Needed: a ring that squeezes a slit sleeve onto a motor shaft and lets go again when the motor is changed.

The sleeve is 21.97 mm outside, in four fingers about 1.5 mm thick, over a plain 19 mm steel shaft. A shoulder and a circlip leave 12.1 mm along the axis. The ring turns with the sleeve inside a 60 mm bore.

The user tightens it through one hole in the side of the housing, 8.5 mm wide. The hole's centre line runs across the axis, 15 mm off it and 6 mm behind the shoulder. The sleeve can be turned by hand to bring other places under the hole.

It must hold 19.7 N m, 39.4 at peak, at up to 6,000 rpm, so balance matters. The shaft is degreased first; count on a friction of 0.12. Output is 3,000 reducers a year with one ring each.

Peak torque sets the number of screws. An M5 of class 12.9 at 9.5 N m pulls with about 9,500 N, and that pull holds 0.12 x 9,500 x 0.019 = 22 N m. With a single screw, the hinge on the other side, 19 mm off the axis, would add 15/19 of that: 39 N m in all, just short of the peak. Two screws balance each other and leave the hinge almost unloaded. They hold 43 N m, just above the peak, before counting the wrap around the shaft. They lie 15 mm off the axis on opposite sides and point opposite ways. That balances them, and half a turn brings each under the hole.

The ring is 40 mm outside, 22 mm inside and 12 wide. Both heads sit in counterbores; their corners stand about 2 mm beyond the rim and clear the 60 mm bore by 8. It is turned from toughened 42CrMo4, which gives the threads strength and lets the ring flex.

One slit, 1.5 mm wide, runs through the bore. It opens one side and stops 2 mm short of the rim on the other. That strip is a hinge: both halves close together, yet the ring stays one piece.

The part in build123d (millimetres):

```python
"""Clamp ring."""

from build123d import *

EDGE = 0.3  # broken edges of the rim
LEAD = 0.5  # lead-in at both ends of the bore
SCREW_M = 5
SCREW_CLEAR = 5.5
SLIT_W = 1.5
CLAMP_D = 40
CLAMP_BORE = 22
CLAMP_W = 12
CLAMP_HINGE = 2
CLAMP_SCREW_R = 15
CLAMP_SEAT = 6  # from the split to the screw's head
CLAMP_SINK_D = 9


def half_section(*corners):
    """The half section of a turned piece. A corner is (diameter, z), (diameter, z, chamfer) or (diameter, z, 0, radius)."""
    with BuildSketch(Plane.XZ) as section:
        with BuildLine():
            Polyline([(d / 2, z) for d, z, *_ in corners], close=True)
        make_face()
        for d, z, *edge in corners:
            corner = section.vertices().sort_by_distance((d / 2, z))[0]
            if len(edge) == 1:
                chamfer(corner, edge[0])
            elif edge:
                fillet(corner, edge[1])
    return section.sketch


with BuildPart() as ring:
    revolve(half_section((CLAMP_BORE, 0, LEAD), (CLAMP_D, 0, EDGE), (CLAMP_D, CLAMP_W, EDGE), (CLAMP_BORE, CLAMP_W, LEAD)), Axis.Z)
    with PolarLocations(0, 2):  # two opposed screws keep it in balance
        with Locations(Location((-CLAMP_D / 2, CLAMP_SCREW_R, CLAMP_W / 2), (0, -90, 0))):
            CounterBoreHole(SCREW_CLEAR / 2, CLAMP_SINK_D / 2, CLAMP_D / 2 - CLAMP_SEAT, CLAMP_D / 2)
            Hole(SCREW_M / 2, CLAMP_D)
    with BuildSketch():  # the slit leaves a hinge at the rim, outside one of the screws
        with Locations((0, CLAMP_HINGE)):
            Rectangle(SLIT_W, CLAMP_D)
    extrude(amount=CLAMP_W, mode=Mode.SUBTRACT)

result = ring.part
```
